A robot's screen and keyboard hang on a swinging arm. This bracket joins the arm's first pivot to the robot's column, and people lean on the keyboard.

- Column: flat face, 6 mm wall, open inside so that screws can come from within. Four M6, ±9.5 mm across and ±7.5 mm in height, and two 4 mm pins ±12.5 mm across at mid-height.
- Pivot axis: vertical, 62 mm out from that face.
- The pivot pin's 22 mm collar sits 2 mm deep in the top face, 13.5 mm above the middle of the screws. An M8 screw pulls it down.
- A 6 mm stop pin hangs from the arm, 16 mm from the pivot, and dips 5 mm below the top face. It must be stopped at 21° and at 81° rearward of straight out.
- Worst loads at the column: 80 N m downward bending, 47 N m twist.
- 300 a year.

I make this a solid lug, 35 mm wide and 27 mm deep, milled from 6061 plate with a round end about the pivot. At the column 80 N m gives 80,000 / (35 × 27² / 6) = 19 MPa, so the block itself has plenty in hand. The joint decides the size.

The upper screws sit 21 mm above the bracket's lower edge and the lower ones 6 mm. The bending then pulls about 1.8 kN on each upper M6, which M6 threads tapped 13 mm deep in aluminium hold well. The twist goes to the two pins, 25 mm apart: 47,000 / 25 = 1.9 kN each, so it doesn't depend on friction under the screw heads.

A bored seat takes the collar, so the pin is held sideways by its full 22 mm and not by the M8 thread. A curved notch, milled with a 6.5 mm wide path and 6 mm deep, is the arm's stop: the pin meets its round ends. The path runs 1.75 mm past the lug's edge, so the notch is open on the outside and 4.75 mm wide in the metal; the pin still touches about 1.2 mm inside that edge. No separate stop has to be fitted or set. The piece is anodised.

The part in FreeCAD (millimetres):

```python
"""Arm bracket. The origin lies on the pivot's axis, in the top face; x points away from the column, y to the rear and z up."""

import math
import FreeCAD as App
import Part
from FreeCAD import Vector

NX = Vector(-1, 0, 0)
PZ = Vector(0, 0, 1)
NZ = Vector(0, 0, -1)


def both(value):
    return (-value, value)


def grid(xs, ys, zs):
    """All points with one of the given values in each coordinate."""
    xs, ys, zs = (v if isinstance(v, tuple) else (v,) for v in (xs, ys, zs))
    return [Vector(x, y, z) for x in xs for y in ys for z in zs]


PITCH = {3: 0.5, 4: 0.7, 5: 0.8, 6: 1, 8: 1.25}
LEAD_IN = 0.4
DOWEL_D = 4
BASE_HALF = 265
PIVOT_X = 327
BRACKET_W, BRACKET_H, BRACKET_TOP, BRACKET_SCREWS = 35, 27, 282, (both(9.5), both(7.5))
BRACKET_PINS = both(12.5)  # they take the twist of a hand on the keyboard
LINK_TURN = -4
COLLAR_D, COLLAR_H = 22, 8
COLLAR_SINK = 2
BUSH_WALL = 1
LINK_Z = BRACKET_TOP + COLLAR_H + BUSH_WALL
ARM_SWING = 60
STOP_PIN_D, STOP_PIN_L, STOP_PIN_DEEP, STOP_PIN_R, STOP_PIN_TURN, NOTCH_W = 6, 28, 14, 16, 25, 6.5
STOP_PIN_PRESS = 0.02  # p6 in H7


def shifted(points, x=0, y=0, z=0):
    return [p + Vector(x, y, z) for p in points]


def polar(radius, angle):
    angle = math.radians(angle)
    return Vector(radius * math.cos(angle), radius * math.sin(angle), 0)


def drill(shape, points, out, d, depth):
    return shape.cut([Part.makeCylinder(d / 2, depth, p, -out) for p in points])


def tap(shape, points, out, d, depth):
    """A blind thread; its core hole goes three pitches deeper."""
    shape = drill(shape, points, out, d, depth)
    return drill(shape, points, out, round(d - PITCH[d] + 0.01, 1), depth + 3 * PITCH[d])


def countersink(shape, points, out, d, across, depth):
    shape = drill(shape, points, out, d, depth)
    return shape.cut([Part.makeCone(across / 2, d / 2, (across - d) / 2, p, -out) for p in points])


def seat(shape, points, out, d, depth, lead_in=LEAD_IN):
    """A reamed or bored H7 hole with a lead-in."""
    return countersink(shape, points, out, d, d + 2 * lead_in, depth)


def lug(length, sink):
    """A bar that runs along x to a round end at the origin, with the seat and the thread of a pivot."""
    r = BRACKET_W / 2
    end = Part.Arc(Vector(0, -r, 0), Vector(r, 0, 0), Vector(0, r, 0)).toShape()
    sides = Part.makePolygon([Vector(0, r, 0), Vector(-length, r, 0), Vector(-length, -r, 0), Vector(0, -r, 0)])
    shape = Part.Face(Part.Wire([end] + sides.Edges)).extrude(NZ * BRACKET_H)
    shape = seat(shape, [Vector(0, 0, 0)], PZ, COLLAR_D, sink)
    return drill(shape, [Vector(0, 0, 0)], PZ, 8, BRACKET_H)


def stop_notch(shape, first, swing, gap):
    """The stop pin, which crosses the gap from the arm, meets its round ends at both ends of the swing."""
    play = math.degrees((NOTCH_W - STOP_PIN_D - STOP_PIN_PRESS) / 2 / STOP_PIN_R)
    start, end = first + play, first + swing - play
    middle = (start + end) / 2
    r = NOTCH_W / 2
    inner, outer = STOP_PIN_R - r, STOP_PIN_R + r
    notch = Part.Wire([
        Part.Arc(polar(outer, start), polar(outer, middle), polar(outer, end)).toShape(),
        Part.Arc(polar(outer, end), polar(STOP_PIN_R, end) + polar(r, end + 90), polar(inner, end)).toShape(),
        Part.Arc(polar(inner, end), polar(inner, middle), polar(inner, start)).toShape(),
        Part.Arc(polar(inner, start), polar(STOP_PIN_R, start) + polar(r, start - 90), polar(outer, start)).toShape(),
    ])
    return shape.cut(Part.Face(notch).extrude(NZ * (STOP_PIN_L - STOP_PIN_DEEP - gap + 1)))


length = PIVOT_X - BASE_HALF
bracket = lug(length, COLLAR_SINK)
bracket = stop_notch(bracket, LINK_TURN + STOP_PIN_TURN, ARM_SWING, LINK_Z - BRACKET_TOP)
bracket = tap(bracket, shifted(grid(-length, *BRACKET_SCREWS), z=-BRACKET_H / 2), NX, 6, 13)
bracket = seat(bracket, grid(-length, BRACKET_PINS, -BRACKET_H / 2), NX, DOWEL_D, 7)

result = bracket.removeSplitter()
Part.show(result)
```
